- Function: axle and oil feed for a felt gear that wipes oil onto a robot track's rack.
- Datum: the underside of the carriage plate, measured downward.
- Plate: M12 thread, open from below; another part covers it 24 above the datum.
- Felt gear: bore 12, from 26 to 55 below the datum. It turns freely at up to 470 rpm and is driven only by the rack.
- Oil fitting: enters from below with an M6 thread 6 long. Its collar, 20 across, also keeps the gear on.
- Oil must reach the felt at half its width.
- Forces are slight. It must go in and out with an ordinary spanner from the side.
- Oily, some dust; 200 a year.

Everything here lies on one axis, so it is a turned part. Hexagon bar of 19 across flats supplies the spanner faces without milling, and free-cutting steel suits the small drilled oilways.

The hexagon is left standing for 25.8 mm between plate and felt. Its upper face seats against the carriage, and its lower one stops the gear. Below it the journal is 11.95 in diameter and 29.4 long. The 29 mm gear thus has 0.05 of play in its bore and 0.4 along it, and the fitting's collar can't clamp it.

Above the hexagon, 15 mm end in an M12 thread, well short of the part that covers the hole. A relief of 3 mm under the thread lets the shoulder seat flat.

Oil enters through an M6 thread, tapped 8 deep for the fitting's 6. It goes on through a 3 mm bore and leaves by a 2 mm cross hole at half the journal's length.

The part in CadQuery (millimetres):

```python
"""Felt spindle. Screwed in under the carriage; oil enters from below and reaches the felt through a cross hole.
Z points up from the journal's lower end, which lies 55.2 below the underside of the carriage plate."""

import math
import cadquery as cq

RACK_Z = 260
RACK_SIZE = 29
FELT_BORE = 12
SPINDLE_AF, SPINDLE_THREAD, SPINDLE_RELIEF, SPINDLE_PLAY, OILWAY_D = 19, 15, 3, 0.2, 3
PLATE_LOW = 315
COARSE = {4: 0.7, 5: 0.8, 6: 1, 8: 1.25, 10: 1.5, 12: 1.75, 16: 2}

LEAD_IN = 1
JOURNAL_D, JOURNAL_L = FELT_BORE - 0.05, RACK_SIZE + 2 * SPINDLE_PLAY
SPINDLE_COLLAR = PLATE_LOW - RACK_Z + SPINDLE_PLAY
RELIEF_D, OIL_THREAD, OILWAY_L = 9.4, 8, 20

top = SPINDLE_COLLAR + SPINDLE_THREAD
collar = (
    cq.Workplane("XY", origin=(0, 0, JOURNAL_L))
    .polygon(6, SPINDLE_AF / math.cos(math.pi / 6))
    .extrude(SPINDLE_COLLAR - JOURNAL_L)
)
turned = (
    cq.Workplane("XZ")
    .polyline([(0, 0), (JOURNAL_D / 2 - 0.5, 0), (JOURNAL_D / 2, 0.5), (JOURNAL_D / 2, SPINDLE_COLLAR), (RELIEF_D / 2, SPINDLE_COLLAR),
               (RELIEF_D / 2, SPINDLE_COLLAR + SPINDLE_RELIEF), (6, SPINDLE_COLLAR + SPINDLE_RELIEF), (6, top - LEAD_IN), (6 - LEAD_IN, top), (0, top)])
    .close()
    .revolve(360, (0, 0, 0), (0, 1, 0))
)

thread = cq.Workplane("XY").circle(6 / 2).extrude(OIL_THREAD)
tap_drill = cq.Workplane("XY").circle((6 - COARSE[6]) / 2).extrude(OIL_THREAD + 3 * COARSE[6])
oilway = cq.Workplane("XY").circle(OILWAY_D / 2).extrude(OILWAY_L)
cross_hole = cq.Workplane("YZ", origin=(0, 0, JOURNAL_L / 2)).circle(2 / 2).extrude(JOURNAL_D, both=True)

result = collar.union(turned).cut(thread).cut(tap_drill).cut(oilway).cut(cross_hole)
```
